- Front half of a toy caterpillar's head, with its friendly face; 200,000 a year.
- Datum: seam plane with the rear half (x = 0, rear positive), middle plane (y = 0), floor (z = 0).
- Rear half: rounded edge 36.8 mm wide, top at z 62.7. It has 1.8 mm sockets at y ±14.6, z 19.4 and y ±13.6, z 49.5, and brings a 2 x 8 tapping screw forward at y 0, z 53, from x -10.
- Antennae: cross shaft along y at x 0, z 38.7, with 2.7 mm pivots ending at y ±15.3. Two 4.7 mm stalks rise from y ±3.2, splayed 11.2°, and swing from 15° forward to 1° back.
- Eyes: 16.8 mm discs with 3 mm pegs along y, at x -11.5, y ±15, z 47, turned 31° forward and a little up.
- Belly below: rim at z 16.5, rounded, 34.4 mm wide at x 0, its front at x -12.3; wall 1.3 mm. The chin must not pull away from it.
- A 90 N pull on one antenna puts about 79 N on the nearer pivot.
- The maker's moulds have at most two side movements.

The face has to close over the antenna pivots, carry two eyes that look sideways, and stay on the belly. I mould it in ABS along x, with 1.3 mm walls. The eye sockets can't be drawn that way, so each gets a slide, which uses up both side movements.

Four 1.6 mm pegs enter the rear half's sockets. Their bosses meet it at x = 0 while the rim stops 0.2 mm short, so the seam is an even line. Notched ribs take half of each antenna pivot, and webs tie them to the wall against the 79 N.

The antenna slots are 5.2 mm wide, open to the seam and flare toward it, so the core forms them. At the chin, three hooks 1.8 mm wide reach 1.6 mm below the belly's rim, behind its wall. The hands are cored from behind. The bib is raised relief, 0.8 mm at its rim and 0.4 mm inside.

CAD program (CadQuery, mm):

```python
"""Face."""

import math
import cadquery as cq

WALL = 1.3
DRAFT, STUB_DRAFT = 0.6, 1.5  # on ribs, bosses and bores; on short ones
SEAM_Z = 16.5  # the level seam
REVEAL = 0.2  # open width of every seam
TOP_Z = SEAM_Z + REVEAL
ROOT = 0.4  # ribs and bosses end this far under the skin
TAB_PLAY = 0.1
FAR = 60  # beyond every shell
HEAD = dict(z=40.4, front=21, rear=16.5, half=18.4, up=22.3, down=18, full_front=2.1, full_rear=2, full_up=2, full_down=2.5, front_tip=8, rear_tip=0)
CHEST = dict(z=SEAM_Z, front=13.5, rear=27, half=17.2, up=22.4, down=14.1, full_front=2, full_rear=2.5, full_up=2.4, full_down=2.7, front_tip=10, rear_tip=0)
RIB = 1.1
SCREW_L = 8
PILOT_D = 1.6
BOSS_D = 4.2
WELL_FLOOR = 1.2
HEAD_SCREW_X = -10
HEAD_SCREW_Z = 53
HAND = dict(x=-6.9, y=9.5, z=18.2, radius=4.1, length=6.2)
HAND_CORE = dict(x=-6.9, y=9.5, z=19.4, radius=1.7, length=4.4)
BIB = [(13.4, 31.5), (11.6, 25.4), (8.4, 21.2), (4.4, 19.2), (0, 18.6)]  # y, z of half its edge
BIB_RIM, BIB_HIGH, BIB_LOW = 1.4, 0.8, 0.4
LENS_AT, LENS_TILT, LENS_CLOCK = (-11.5, 15, 47), 31, 26  # an eye looks this far off sideways, forward and a little up
LENS_D, LENS_CROWN, LENS_RIM, LENS_GAP = 16.8, 0.9, -1.3, 0.15  # heights along its axis
LENS_FLOOR, LENS_BEVEL, SOCKET_WALL, LENS_PEG_D, LENS_PEG_END = -2.5, 33, 1.6, 3, -5.6
HEAD_PEGS = [(side * y, z) for y, z in ((14.6, 19.4), (13.6, 49.5)) for side in (-1, 1)]
HEAD_PEG_D, HEAD_PEG_L, HEAD_PEG_BOSS_D = 1.6, 4, 3.8
CHIN_X, CHIN_Y, CHIN_Z, CHIN_W = -8.4, (-4, 0, 4), (14.9, 18.8), 1.8  # hooks of the face that reach down behind the belly's wall
CEMENT = 0.05


def polar(radius, angle):
    return radius * math.cos(math.radians(angle)), radius * math.sin(math.radians(angle))


PLAY = 0.2
NOD_Z = 38.7
STALK_ROOT_Y = 3.2
STALK_SPLAY = 11.2
SLOT_AT, SLOT_X, SLOT_W = 22.5, (-8.6, 3), 5.2  # along the stalk; its ends; its width
NOD_PIN_D, NOD_PIN_END, NOD_RIB_Y, NOD_RIB_H = 2.7, 15.3, 14.3, 7.4


def slope(angle):
    return math.tan(math.radians(angle))


def rounded(angle, fullness):
    """A point of the unit superellipse."""
    c, s = polar(1, angle)
    radius = (abs(c) ** fullness + abs(s) ** fullness) ** (-1 / fullness)
    return radius * c, radius * s


def hoop(body, inset, x, size=1, tip=0):
    """A cross section of a body, shrunk toward its tip."""
    points = []
    for angle in range(-90, 270, 10):
        half = "up" if 0 < angle < 180 else "down"
        across, high = rounded(angle, body["full_" + half])
        points.append(cq.Vector(x, size * across * (body["half"] - inset), body["z"] + tip * (1 - size) + size * high * (body[half] - inset)))
    edge = cq.Edge.makeSpline(points, periodic=True, parameters=[float(i) for i in range(len(points) + 1)])
    return cq.Wire.assembleEdges([edge])


def skin(body, inset=0):
    """A body's solid, lofted through its hoops; inset gives the room inside it."""
    hoops = []
    for angle in (1, 4, *range(10, 171, 10), 176, 179):
        end = "front" if angle < 90 else "rear"
        along, size = rounded(angle, body["full_" + end])
        hoops.append(hoop(body, inset, -along * (body[end] - inset), size, body[end + "_tip"]))
    return cq.Workplane(obj=cq.Solid.makeLoft(hoops))


def skins(inset=0):
    return skin(HEAD, inset).union(skin(CHEST, inset))


def block(x=(-FAR, FAR), y=(-FAR, FAR), z=(-FAR, 2 * FAR)):
    (x0, x1), (y0, y1), (z0, z1) = x, y, z
    return cq.Workplane().box(x1 - x0, y1 - y0, z1 - z0, centered=False).translate((x0, y0, z0))


def rod(start, end, d, draft=0.0):
    """A round of diameter d at start, which widens toward end by the draft."""
    start = cq.Vector(start)
    way = cq.Vector(end) - start
    if draft:
        solid = cq.Solid.makeCone(d / 2, d / 2 + way.Length * slope(draft), way.Length, start, way)
    else:
        solid = cq.Solid.makeCylinder(d / 2, way.Length, start, way)
    return cq.Workplane(obj=solid)


def upright(z0, z1, d, draft=0.0):
    return rod((0, 0, z0), (0, 0, z1), d, draft)


def lead_in(mouth, way, d, size=0.3):
    """The chamfer at the mouth of a bore that runs along way."""
    mouth, way = cq.Vector(mouth), cq.Vector(way)
    return rod(mouth + way * (size + 0.1), mouth - way * 0.1, d - 0.2, 45)


def pin(start, end, d, size=0.3):
    """A peg with a chamfered end."""
    way = (cq.Vector(end) - cq.Vector(start)).normalized()
    neck = cq.Vector(end) - way * size
    return rod(start, neck, d).union(rod(neck, end, d, -45))


def rib(tip, way, width, thickness, height):
    """A drafted rib along x. tip: the middle of its free edge; way: toward its root; width lies along z."""
    way, grow = cq.Vector(way), 2 * height * slope(DRAFT)
    root = cq.Plane(origin=cq.Vector(tip) + way * height, xDir=(0, 0, 1), normal=way * -1)
    return cq.Workplane(root).rect(width + grow, thickness + grow).extrude(height, taper=DRAFT)


def spheroid(stub, way, side=1):
    """A foot or hand: half an egg that points along way, and its other half inside the shell."""
    plane = cq.Plane(origin=(stub["x"], side * stub["y"], stub["z"]), xDir=way, normal=(0, 0, side))
    return (
        cq.Workplane(plane)
        .ellipseArc(stub["length"], stub["radius"], 0, 180, startAtCurrent=False)
        .close()
        .revolve(360, (0, 0, 0), (1, 0, 0))
    )


def plan(body, inset):
    """A body's outline at the level seam."""
    return skin(body, inset).intersect(block(z=(-FAR, SEAM_Z))).faces(">Z").val()


HEAD_SCREW = cq.Vector(HEAD_SCREW_X, 0, HEAD_SCREW_Z)


def antenna_slots():
    front, seam = (SLOT_X[0] - SLOT_X[1] + SLOT_W) / 2, -sum(SLOT_X) / 2
    flared = SLOT_W / 2 + (seam - front) * slope(STUB_DRAFT)
    slots = []
    for side in (-1, 1):
        up, out = polar(1, side * STALK_SPLAY)
        way = cq.Vector(0, out, up)
        origin = cq.Vector(sum(SLOT_X) / 2, side * STALK_ROOT_Y, NOD_Z) + way * SLOT_AT
        slots.append(
            cq.Workplane(cq.Plane(origin=origin, xDir=(1, 0, 0), normal=way))
            .moveTo(front, -SLOT_W / 2)
            .lineTo(seam, -flared)
            .lineTo(seam, flared)
            .lineTo(front, SLOT_W / 2)
            .threePointArc((front - SLOT_W / 2, 0), (front, -SLOT_W / 2))
            .close()
            .extrude(5, both=True)
        )
    return slots


def above_rim(way):
    """What lies above the lower rim of the face (-1) or the rear half (1); the rim rises a little from their seam, as draft."""
    return block(z=(0, FAR)).rotate((0, 0, 0), (0, 1, 0), -way * DRAFT).translate((0, 0, TOP_Z))


def nod_ribs(way):
    """Ribs whose notches trap the antennae's pivots, and webs that tie them to the wall."""
    ribs = [rib((0, side * NOD_RIB_Y, NOD_Z), (way, 0, 0), NOD_RIB_H, RIB, 16) for side in (-1, 1)]
    return ribs + [rib((way * 2 * REVEAL, side * (NOD_RIB_Y + 2.5), NOD_Z - NOD_RIB_H / 2 + 0.8), (way, 0, 0), RIB, 5, 15) for side in (-1, 1)]


def nod_seats():
    return rod((0, -NOD_PIN_END, NOD_Z), (0, NOD_PIN_END, NOD_Z), NOD_PIN_D + PLAY)


def bib_prism(inset=0):
    edge = [(y * (1 - inset / BIB[0][0]), BIB[0][1] - (BIB[0][1] - z) * (1 - inset / (BIB[0][1] - BIB[-1][1]))) for y, z in BIB]
    return (
        cq.Workplane("YZ")
        .spline(edge + [(-y, z) for y, z in edge[-2::-1]])
        .lineTo(0, HEAD["z"])
        .close()
        .extrude(-20)
    )


def belly_room(gap):
    """The belly's outline, run straight down: the hands reach over it."""
    room = cq.Solid.extrudeLinear(plan(CHEST, -gap), cq.Vector(0, 0, -SEAM_Z - 2))
    return cq.Workplane(obj=room).translate((0, 0, 2))


def hand_cores():
    return [spheroid(HAND_CORE, (-1, 0, 0), side) for side in (-1, 1)]


def lens_place(side):
    """An eye's frame: z runs out along its peg, and it looks toward x."""
    forward, up = polar(1, LENS_CLOCK)
    return cq.Location(cq.Plane(origin=(LENS_AT[0], side * LENS_AT[1], LENS_AT[2]), xDir=(-forward, 0, up), normal=(0, side, 0)))


LENS_FOOT_R = LENS_D / 2 - (LENS_RIM - LENS_FLOOR) * slope(LENS_BEVEL)


def eye_socket(side):
    dish = upright(LENS_FLOOR, LENS_CROWN, 2 * (LENS_FOOT_R + LENS_GAP), LENS_BEVEL).rotate((0, 0, 0), (0, 1, 0), LENS_TILT)
    socket = dish.union(upright(LENS_PEG_END - 1, 0, LENS_PEG_D + CEMENT))
    return cq.Workplane(obj=socket.val().moved(lens_place(side)))


def eye_pad(side):
    pad = upright(LENS_FLOOR - SOCKET_WALL, LENS_CROWN, 1.5 * LENS_D).rotate((0, 0, 0), (0, 1, 0), LENS_TILT)
    return cq.Workplane(obj=pad.val().moved(lens_place(side))).intersect(block(x=(-FAR, -REVEAL)))


def chin_hooks():
    room = skin(CHEST, ROOT).intersect(above_rim(-1)).union(skin(CHEST, WALL + TAB_PLAY))
    return [block((-FAR, CHIN_X), (y - CHIN_W / 2, y + CHIN_W / 2), CHIN_Z).intersect(room) for y in CHIN_Y]


# ribs, bosses and pads
face = rod(HEAD_SCREW, (-HEAD["front"], 0, HEAD_SCREW_Z), BOSS_D, STUB_DRAFT)
for part in nod_ribs(-1):
    face = face.union(part)
for at in HEAD_PEGS:
    face = face.union(rod((0, *at), (-HEAD["front"], *at), HEAD_PEG_BOSS_D, STUB_DRAFT))
for side in (-1, 1):  # pads behind the eye sockets
    face = face.union(eye_pad(side))
face = face.intersect(skins(ROOT))

# the wall, with its bib and hands
shell = (
    skins()
    .intersect(block(x=(-FAR, -REVEAL)))
    .union(skin(CHEST, -BIB_HIGH).intersect(bib_prism().cut(bib_prism(BIB_RIM))))
    .union(skin(CHEST, -BIB_LOW).intersect(bib_prism(BIB_RIM / 2)))
    .intersect(above_rim(-1))
)
belly = belly_room(0.1).cut(above_rim(-1))
for side in (-1, 1):
    shell = shell.union(spheroid(HAND, (-1, 0, 0), side).cut(belly))
face = face.union(shell.cut(skins(WALL)))

for hook in chin_hooks():
    face = face.union(hook)

# screw hole, antennae, hands and eyes
face = face.cut(rod(HEAD_SCREW, HEAD_SCREW - cq.Vector(SCREW_L - WELL_FLOOR + 1, 0, 0), PILOT_D, -DRAFT))
face = face.cut(lead_in(HEAD_SCREW, (-1, 0, 0), PILOT_D))
for room in [*antenna_slots(), nod_seats(), *hand_cores(), eye_socket(-1), eye_socket(1)]:
    face = face.cut(room)

for at in HEAD_PEGS:
    face = face.union(pin((0, *at), (HEAD_PEG_L, *at), HEAD_PEG_D))

result = face
```
